Job: join a track sprocket to its gear motor's shaft. Peak torque is 480 N m, both ways, with shocks.

Datum is the sprocket's middle plane; outboard is positive.
- Sprocket: flat disc 20 thick, bore 64, six 9 mm holes on a circle of 84, for M8 × 30 screws put in from inboard.
- Shaft: cone 1:10, 42 in diameter at −30, narrowing outboard and 58 long. An M24 thread follows. The nut pulls with 72 kN through a washer 50 in diameter.
- Key: 10 wide, 45 long, its top 22.5 from the axis.
- The gearbox nose ends at −38. The track's guide horns sweep down to a radius of 100.

It works in wet sand and must come off for a new sprocket. We build 120 a year.

The cone should carry the torque and the key only back it up. At a friction of 0.12, 72 kN on a mean radius of 19.5 holds 72 × 0.12 × 19.5 / (0.05 + 0.12) = 990 N m, twice the peak.

The hub is 60 long on a 58 mm cone, so the washer bears on the hub and the nut can still draw it up. Its inboard end clears the gearbox by 8.

It is turned from C45, and the 10 mm keyway is broached to 22.8 from the axis, 0.3 above the key. A pilot of 63.9 centres the disc. A flange of 104, 20 thick, backs it on the outboard side. Six blind M8 threads, 12 deep, take the screws' 10 mm of engagement and stay closed to sand.

The screws are class 10.9. Tightened to 24 kN each, they hold 6 × 24 kN × 0.12 × 42 mm = 730 N m by friction, 1.5 times the peak. Class 8.8 gives 16 kN, and would hold 6 × 16 kN × 0.12 × 42 mm = 480 N m, just the peak, with nothing left for the shocks. The 10 mm of thread in C45 is enough for the stronger screws too. Paint in the joint would creep and slacken them, so the flange's face stays bare, and the sprocket's designer is asked to keep both faces of the disc bare out to a diameter of 104. That joint holds less than the cone, and is the one to watch.

The part in OpenSCAD (millimetres):

```openscad
// Sprocket hub.

$fn = 192;
eps = 0.01;

DISC_T = 20;
DISC_BORE = 64;
FLANGE_D = 104;
DISC_PCD = 84;
DISC_SCREWS = 6;
PILOT_D = DISC_BORE - 0.1;
SHAFT_D = 42;
SHAFT_TAPER = 0.1;
KEY_W = 10;
KEY_H = 8;
KEY_SEAT = 14.5;
KEYWAY_TO = KEY_SEAT + KEY_H + 0.3;
SPROCKET_HUB_W = 60;
HUB_THREAD = 12;
HUB_DRILLED = 15;

half = SPROCKET_HUB_W / 2;
face = DISC_T / 2;

// The diameter of the drive's shaft, so far into the hub.
function cone(along) = SHAFT_D - SHAFT_TAPER * along;

function toward(from, to, distance) = from + (to - from) / norm(to - from) * distance;

module ring_of(count, diameter) {
    for (k = [0 : count - 1])
        rotate([0, 0, 360 * k / count])
            translate([diameter / 2, 0, 0])
                children();
}

// Tapped blind hole that ends in the drill's point, upwards from z = 0.
module blind_thread(d, core, thread, drilled) {
    rotate_extrude()
        polygon([
            [0, -eps],
            [d / 2, -eps],
            [d / 2, thread],
            [core / 2, thread],
            [core / 2, drilled],
            [0, drilled + core / 2 * tan(20)]
        ]);
}

// The half section revolved about z, through [diameter, z] or [diameter, z, chamfer].
module turned(corners) {
    n = len(corners);
    points = [for (c = corners) [c[0] / 2, c[1]]];
    rotate_extrude()
        polygon([
            for (k = [0 : n - 1])
                each len(corners[k]) > 2
                    ? [for (j = [k + n - 1, k + 1]) toward(points[k], points[j % n], corners[k][2])]
                    : [points[k]]
        ]);
}

difference() {
    turned([
        [cone(1), 1 - half],
        [cone(1) + 2, -half],
        [PILOT_D, -half, 1],
        [PILOT_D, face],
        [FLANGE_D, face, 1],
        [FLANGE_D, half, 2],
        [cone(SPROCKET_HUB_W), half, 1]
    ]);

    // Keyway
    translate([0, -KEY_W / 2, -half - eps])
        cube([KEYWAY_TO, KEY_W, SPROCKET_HUB_W + 2 * eps]);

    // For the disc's screws, class 10.9, tightened to 24 kN each; the flange's face stays free of paint
    translate([0, 0, face])
        ring_of(DISC_SCREWS, DISC_PCD)
            blind_thread(8, 6.8, HUB_THREAD, HUB_DRILLED);
}
```
